A robot's camera head of 150 N turns about this fixed upright post, and four cables of 3 to 5 mm pass up its middle to an 8 mm slip-ring stub held in a soft sleeve of 15 mm outside diameter. Heights count from the lower face of the lower bearing: two 25 × 47 × 12 angular contact bearings at 0 and 22, a worm wheel with a 25 mm keyed bore from 34 to 58, then a KM5 lock nut (M25 × 1.5, 7 mm) that sets the preload, and a 30 mm lip seal between -9.5 and -2.5. The post stands at -23 in a 50 mm recess, held from below by four M5 screws and a 4 mm dowel on a radius of 19 mm, and the head turns above -10. Pan torque peaks at 18 N m; 150 a year, outdoors.

Everything sits on one axis, so the post is turned from bar. Stainless 303 cuts well and resists rust under the lip seal.

A foot of 49.96 mm, 12 mm thick, drops into the recess and stays 1 mm below the turning head. It has four M5 threads and a reamed dowel hole. Above it, a 30 mm neck is the seal's track and ends in the shoulder for the lower bearing. The bearing seats are 25.01 mm for a light press. Above them the post drops to 24.98 mm, so the worm wheel slides on. The M25 × 1.5 thread begins behind a relief groove.

The bore is 15 mm, for the cables and the sleeve. A 5 mm keyseat, 3 mm deep, still leaves 2 mm of wall. At 18 N m the key carries 18 / 0.0125 = 1,440 N. On the wheel's side that is about 65 MPa over 11 × 2 mm.

The part in build123d (millimetres):

```python
"""Spindle."""

from math import cos, radians, sin
from build123d import *

DOWEL_SLIP = 4.02
SMALL_KEY = (5, 16, 3)
HEAD_FLOOR = 10
CARRIER_SEAT = HEAD_FLOOR + 1
PAN_BEARINGS_Z, HEAD_BEARING_W, SPINDLE_FOOT_D, SPINDLE_BOLT_R, SPINDLE_Z = (0, 22), 12, 50, 19, (-23, -11, 67)
HOLLOW_D = 15
WORM_WHEEL_Z = 23
WORM_WHEEL_L = 24


def spots(points, z=0, down=False):
    """Places on a level face, which looks up or down."""
    return [Location((x, y, z), (180 * down, 0, 0)) for x, y in points]


def polar(radius, angle):
    return radius * cos(radians(angle)), radius * sin(radians(angle))


def circle_of(radius, count, first=0):
    return [polar(radius, first + 360 * k / count) for k in range(count)]


def outline(points):
    """A sketch through the points; a third number rounds that corner."""
    area = sum(a[0] * b[1] - a[1] * b[0] for a, b in zip(points, [*points[1:], points[0]]))
    with BuildSketch() as sketch:
        Polygon(*[p[:2] for p in (points if area > 0 else points[::-1])], align=None)
        for x, y, radius in (p for p in points if len(p) == 3 and p[2]):
            fillet(sketch.vertices().sort_by_distance((x, y, 0))[0], radius)
    return sketch.sketch


def turned(profile):
    """The half section of a round piece, from (diameter, z)."""
    return Plane.XZ * outline([(p[0] / 2, *p[1:]) for p in profile])


def holes(places, d, depth, sink=0, counterbore=None):
    """Holes into the faces at the places, plain, countersunk to a diameter or counterbored (diameter, depth)."""
    mouth = [(sink, 0), (d, (d - sink) / 2)] if sink else [(counterbore[0], 0), (counterbore[0], -counterbore[1]), (d, -counterbore[1])] if counterbore else [(d, 0)]
    tool = Solid.revolve(turned([(0, 0), *mouth, (d, -depth), (0, -depth)]).face(), 360, Axis.Z)
    with Locations(*places):
        add(tool, mode=Mode.SUBTRACT)


def slot(length, width):
    with BuildSketch() as sketch:
        SlotOverall(length, width)
    return sketch.sketch


def keyseat(key, shaft_d, z):
    """A closed keyseat on the +x side of a shaft along z."""
    extrude(Plane((shaft_d / 2 - key[2], 0, z), (0, 0, 1), (1, 0, 0)) * slot(key[1], key[0]), key[2], mode=Mode.SUBTRACT)


SPINDLE_SCREWS, SPINDLE_DOWEL = circle_of(SPINDLE_BOLT_R, 4, 45), [(SPINDLE_BOLT_R, 0)]
PAN_CLIP_Z = PAN_BEARINGS_Z[1] + HEAD_BEARING_W
PAN_NUT_Z = CARRIER_SEAT + WORM_WHEEL_Z + WORM_WHEEL_L
PAN_KEY_Z = PAN_NUT_Z - WORM_WHEEL_L / 2 - 1
SPINDLE_PROFILE = [(HOLLOW_D + 2, SPINDLE_Z[0]), (SPINDLE_FOOT_D - 1, SPINDLE_Z[0]), (SPINDLE_FOOT_D - 0.04, SPINDLE_Z[0] + 0.5), (SPINDLE_FOOT_D - 0.04, SPINDLE_Z[1] - 0.5), (SPINDLE_FOOT_D - 1, SPINDLE_Z[1]),
                   (30, SPINDLE_Z[1]), (30, -1.5), (29, 0), (25.01, 0), (25.01, PAN_CLIP_Z), (24.98, PAN_CLIP_Z + 0.5), (24.98, PAN_NUT_Z - 2.65), (22.6, PAN_NUT_Z - 2.65), (22.6, PAN_NUT_Z),
                   (24.98, PAN_NUT_Z), (24.98, SPINDLE_Z[2] - 1.2), (22.6, SPINDLE_Z[2]), (HOLLOW_D + 1, SPINDLE_Z[2]), (HOLLOW_D, SPINDLE_Z[2] - 0.5), (HOLLOW_D, SPINDLE_Z[0] + 1)]

with BuildPart() as spindle:
    revolve(turned(SPINDLE_PROFILE))
    keyseat(SMALL_KEY, 25, PAN_KEY_Z)
    holes(spots(SPINDLE_SCREWS, SPINDLE_Z[1]), 5, SPINDLE_Z[1] - SPINDLE_Z[0])
    holes(spots(SPINDLE_DOWEL, SPINDLE_Z[1]), DOWEL_SLIP, SPINDLE_Z[1] - SPINDLE_Z[0])

result = spindle.part
```
